Two belt drives in a robot's wrist each need a mount that holds the motor and lets the fitter tension the belt.

The motor has an 80 mm square flange, 8 mm thick, a 70 mm pilot 3 mm high, and four clearance holes for M5 on a 90 mm circle. Its body hangs inward through a window 84 mm high in the frame, with the shaft pointing out.

From the motor's middle position, the frame has M5 threads at ±36 mm along the belt and ±53 mm across it, in a flat seat 126 mm high. The pulley starts 22 mm outside that seat.

Requirements:
- at least 5 mm of adjustment each way along the belt;
- hold a belt pull of about 700 N without slipping;
- tensioning from outside, with the motor in place;
- 400 a year.

Everything here lies in one plane, so a flat plate does the job. It is laser-cut from 6 mm S235 and zinc-plated; the four motor threads are tapped before plating.

The plate is 104 × 122 mm, which fits the 126 mm seat. A 70.4 mm hole takes the motor's pilot. The motor's screws come from behind through its flange into M5 threads, which use the full 6 mm of the plate.

Four slots, 6 mm wide, lie over the frame's threads and give 6 mm of travel each way. They sit 53 mm from the middle, outside the 80 mm flange, so the fitter reaches their screws from outside while the motor hangs in place.

The plate holds by friction. At a coefficient of 0.15, 700 N needs 4.7 kN of clamping, or 1.2 kN for each M5 screw, which is a light load for that size.

The model, in FreeCAD:

```python
"""Motor plate. The motor slides on its slots to tighten the belt."""

import math
import FreeCAD as App
import Part
from FreeCAD import Vector

SMALL_PILOT, SMALL_CIRCLE, SMALL_SCREW = 70, 90, 5  # AC servo motor 80 frame
PLATE_SIZE, PLATE_T, PLATE_SLOTS, SLOT_TRAVEL = (104, 122), 6, (36, 53), 12


def polar(r, angle):
    return r * math.cos(math.radians(angle)), r * math.sin(math.radians(angle))


def circle_of(count, diameter, start=0):
    return [polar(diameter / 2, start + 360 * k / count) for k in range(count)]


def both(*points):
    """The points and their images across both axes."""
    return [(a * u, b * v) for u, v in points for a in (1, -1) for b in (1, -1)]


def slot(x, y, travel, width, height):
    """A slot along X, centred on x, y."""
    h, r = travel / 2, width / 2
    wire = Part.Wire([
        Part.LineSegment(Vector(x - h, y - r, 0), Vector(x + h, y - r, 0)).toShape(),
        Part.Arc(Vector(x + h, y - r, 0), Vector(x + h + r, y, 0), Vector(x + h, y + r, 0)).toShape(),
        Part.LineSegment(Vector(x + h, y + r, 0), Vector(x - h, y + r, 0)).toShape(),
        Part.Arc(Vector(x - h, y + r, 0), Vector(x - h - r, y, 0), Vector(x - h, y - r, 0)).toShape(),
    ])
    return Part.Face(wire).extrude(Vector(0, 0, height))


WRIST_MOTOR_SCREWS = circle_of(4, SMALL_CIRCLE, 45)  # in the plate's coordinates

width, length = PLATE_SIZE
plate = Part.makeBox(width, length, PLATE_T, Vector(-width / 2, -length / 2, 0))
corners = [e for e in plate.Edges if e.BoundBox.ZLength > PLATE_T / 2]
plate = plate.makeFillet(6, corners)

cuts = [Part.makeCylinder(SMALL_PILOT / 2 + 0.2, PLATE_T + 2, Vector(0, 0, -1))]
cuts += [slot(x, y, SLOT_TRAVEL, 6, PLATE_T) for x, y in both(PLATE_SLOTS)]
# motor threads
cuts += [Part.makeCylinder(SMALL_SCREW / 2, PLATE_T + 2, Vector(x, y, -1)) for x, y in WRIST_MOTOR_SCREWS]
for cut in cuts:
    plate = plate.cut(cut)

result = plate
Part.show(result)
```
